- Houses a safety relay beside a bench frame and brings its cables together.
- Datum: the frame rail's outer face is x = 0, the bench z = 0; the box lies at -x, and y runs to the back.
- The relay is 99 x 114.5 x 22.5 mm and lies flat, with its 99 mm side along x and its terminal face to the back. Wires up to 1.9 mm thick enter terminals at both ends and need 15 mm to bend.
- A flat lid closes the box, held by 2.9 mm tapping screws. It must also keep the relay down.
- Through the back go an M16 panel socket reaching 13 mm inward, a 5 mm cable and a 7.5 mm cable. Their grommets suit 9 and 12 mm holes in a 3 mm wall.
- The rail has a slot for M6 nuts at z 15.
- No load but cable pulls. Dry room, 25 °C; five a year.

Wire room sets the size. A box 137 mm wide with 3 mm walls leaves 16 mm at each end of the relay. Its 156 mm length leaves 35 mm behind the terminal face, for the socket's 13 mm and the turning wires.

The relay needs no screws. Ribs 4 mm high stand at both ends and before its face, with 0.3 mm of play, and the front wall stops it on the fourth side. At 26 mm high the box leaves 0.5 mm between relay and lid, so the lid keeps it in.

The three openings lie in the back wall, 32 mm apart: 16.2, 9 and 12 mm across. Corner posts, 9 mm square, take the lid's screws. Two ears, 5 mm thick, reach past the ends of the box, so the M6 screws can be driven from outside. The socket and the cables cross the rear screw's line, 9 mm behind the back wall, so the box is bolted on empty and they are fitted afterwards.

It is printed in PLA on its floor, with support only in the back wall's holes.

The model, in FreeCAD:

```python
"""Relay box."""

import FreeCAD as App
import Part
from FreeCAD import Vector

X, Y, Z = Vector(1, 0, 0), Vector(0, 1, 0), Vector(0, 0, 1)
M6_HOLE = (6.6, 13)
TAPPING_PILOT = 2.3
FLANGE = 5  # under every M6 head
PROFILE = 30
HALF = PROFILE / 2
HUB_WALL = 3
HUB_EAR = 18
GROMMET_D = 9
LINK_GROMMET_D = 12
RELAY_BOX_W = 137
RELAY_BOX_L = 156
RELAY_BOX_H = 26
RELAY_PORT_PITCH = 32
RELAY_PLAY = 0.3
RELAY_W = 99
RELAY_L = 114.5
BOX_BOSS = 9
STOP_BUSH = 16


def block(x0, x1, y0, y1, z0, z1):
    return Part.makeBox(x1 - x0, y1 - y0, z1 - z0, Vector(x0, y0, z0))


def corners(x0, x1, y0, y1):
    """The lid's screws on a box with those sides."""
    inset = BOX_BOSS / 2
    return [(x, y) for y in (y0 + inset, y1 - inset) for x in (x0 + inset, x1 - inset)]


def open_box(x0, x1, y0, y1, height):
    box = block(x0, x1, y0, y1, 0, height)
    box = box.cut(block(x0 + HUB_WALL, x1 - HUB_WALL, y0 + HUB_WALL, y1 - HUB_WALL, HUB_WALL, height))
    places = corners(x0, x1, y0, y1)
    box = box.multiFuse([block(x - BOX_BOSS / 2, x + BOX_BOSS / 2, y - BOX_BOSS / 2, y + BOX_BOSS / 2, 0, height) for x, y in places])
    return box.cut([Part.makeCylinder(TAPPING_PILOT / 2, 9, Vector(x, y, height - 9), Z) for x, y in places])


def rib(x, y, width, length):
    """A rib on the floor, centred on x and y, with its top edges chamfered."""
    bar = block(x - width / 2, x + width / 2, y - length / 2, y + length / 2, HUB_WALL, HUB_WALL + 4)
    top = [e for e in bar.Edges if e.CenterOfMass.z > HUB_WALL + 3.9]
    return bar.makeChamfer(0.6, top)


RELAY_SIDES = (-RELAY_BOX_W, 0, 0, RELAY_BOX_L)
RELAY = Vector(-RELAY_BOX_W / 2, HUB_WALL + RELAY_PLAY, HUB_WALL)
RELAY_EARS = [Vector(0, y, HALF) for y in (-HUB_EAR / 2, RELAY_BOX_L + HUB_EAR / 2)]
RELAY_PORTS = [Vector(k * RELAY_PORT_PITCH - RELAY_BOX_W / 2, RELAY_BOX_L - HUB_WALL, (HUB_WALL + RELAY_BOX_H) / 2) for k in (-1, 0, 1)]

part = open_box(*RELAY_SIDES, RELAY_BOX_H)
part = part.multiFuse([block(-FLANGE, 0, y, y + HUB_EAR, 0, RELAY_BOX_H) for y in (-HUB_EAR, RELAY_BOX_L)])

holes = [Part.makeCylinder(M6_HOLE[0] / 2, FLANGE, at, -X) for at in RELAY_EARS]
for port, d in zip(RELAY_PORTS, (STOP_BUSH + 0.2, GROMMET_D, LINK_GROMMET_D)):
    holes.append(Part.makeCylinder(d / 2, HUB_WALL, port, Y))
part = part.cut(holes)

# ribs at both ends of the relay and before its face, which the lid keeps it between
middle, reach, face = RELAY.x, RELAY_W / 2 + RELAY_PLAY, RELAY.y + RELAY_L + RELAY_PLAY
ribs = [rib(middle + s * (reach + HUB_WALL / 2), 35, HUB_WALL, 50) for s in (-1, 1)]
ribs.append(rib(middle, face + HUB_WALL / 2, 30, HUB_WALL))

result = part.multiFuse(ribs).removeSplitter()
Part.show(result)
```
